- Closes the rear end of a 16 mm air cylinder and stops its piston.
- Datum: the face that bears on the circlip, z towards the piston.
- Housing: Ø17 up to z 0.6, then a 30 degree cone from Ø16.9 down to the 16 mm bore.
- Circlip 17 x 1 behind z 0. Its lugs leave a 10 mm circle free, and the housing ends 2.3 mm behind z 0.
- An O-ring 13 x 1.5 seals in the 16 mm bore.
- The piston's soft cushion, Ø14.5 with a 7 mm hole, lands at z 4.7. A Ø8 collar stands 0.7 mm ahead of it and comes 0.55 mm further as the cushion gives.
- Loads: 10 bar, and 950 N from the landing piston.
- Factory air. 3,000 a year.

The cap has to seal, centre itself and pass 950 N to the circlip within 4.7 mm of length. All its surfaces are round, so it is turned from 6061-T6 bar and anodised.

A 15.94 mm pilot fits the bore. Behind it a 16.8 mm flange, with a 30 degree cone like the housing's, lies between that cone and the circlip. The O-ring groove is 13.6 mm in diameter and 2 mm wide. In a 16 mm bore it leaves 1.2 mm for the 1.5 mm cord, a squeeze of 20 %.

The cushion lands on the flat ring outside a 9 mm recess. The recess is 2.4 mm deep; the collar uses 0.7 + 0.55 mm, so 1.15 mm stays free and metal never meets metal. A boss, 6.8 mm across and 1.5 mm high, stands inside the circlip's free circle and thickens the middle of the floor behind the recess to 3.8 mm.

CAD program (OpenSCAD, mm):

```openscad
// Rear cap. The face that bears on the circlip lies on z = 0.

$fn = 96;
eps = 0.01;

BREAK = 0.3;  // usual edge chamfer
RAMP = tan(30);  // slope of a lead-in that a seal passes
BORE = 16;
CAP_SEAT = 17;
CLIP_SLOT = 1.1;
REAR_LAND = 1.2;
REAR_STOP = 7;  // inner face of the rear cap
REAR_SHOULDER = 2.9;
CAP_D = BORE - 0.06;
CAP_FLANGE = 16.8;
CAP_EDGE = 0.2;
CAP_CONE_L = (CAP_FLANGE - CAP_D) / 2 / RAMP;
CAP_GROOVE = 13.6;
CAP_GROOVE_W = 2;
REAR_GROOVE_Z = 2.8;
REAR_CAP_Y = REAR_LAND + CLIP_SLOT;
REAR_CAP_L = REAR_STOP - REAR_CAP_Y;
REAR_FLANGE_L = REAR_SHOULDER - REAR_CAP_Y;
REAR_BOSS = 6.8;
REAR_BOSS_L = 1.5;
REAR_RELIEF = 9;
REAR_RELIEF_DEEP = 2.4;  // clears the piston's boss however far the cushion gives

// A ring about z, from radius r0 to r1 and from z0 to z1.
module band(r0, r1, z0, z1) {
    rotate_extrude()
        translate([r0, z0])
            square([r1 - r0, z1 - z0]);
}

// The O-ring groove of a cap.
module ring_groove(z) {
    band(CAP_GROOVE / 2, CAP_SEAT / 2 + 1, z - CAP_GROOVE_W / 2, z + CAP_GROOVE_W / 2);
}

// Boss, flange, lead-in cone and body, with their edge chamfers.
module blank() {
    rotate_extrude()
        polygon([
            [0, -REAR_BOSS_L],
            [REAR_BOSS / 2 - BREAK, -REAR_BOSS_L],
            [REAR_BOSS / 2, -REAR_BOSS_L + BREAK],
            [REAR_BOSS / 2, 0],
            [CAP_FLANGE / 2 - CAP_EDGE, 0],
            [CAP_FLANGE / 2, CAP_EDGE],
            [CAP_FLANGE / 2, REAR_FLANGE_L],
            [CAP_D / 2, REAR_FLANGE_L + CAP_CONE_L],
            [CAP_D / 2, REAR_CAP_L - CAP_EDGE],
            [CAP_D / 2 - CAP_EDGE, REAR_CAP_L],
            [0, REAR_CAP_L]
        ]);
}

difference() {
    blank();
    ring_groove(REAR_GROOVE_Z);
    translate([0, 0, REAR_CAP_L - REAR_RELIEF_DEEP])
        cylinder(d = REAR_RELIEF, h = REAR_RELIEF_DEEP + eps);
}
```
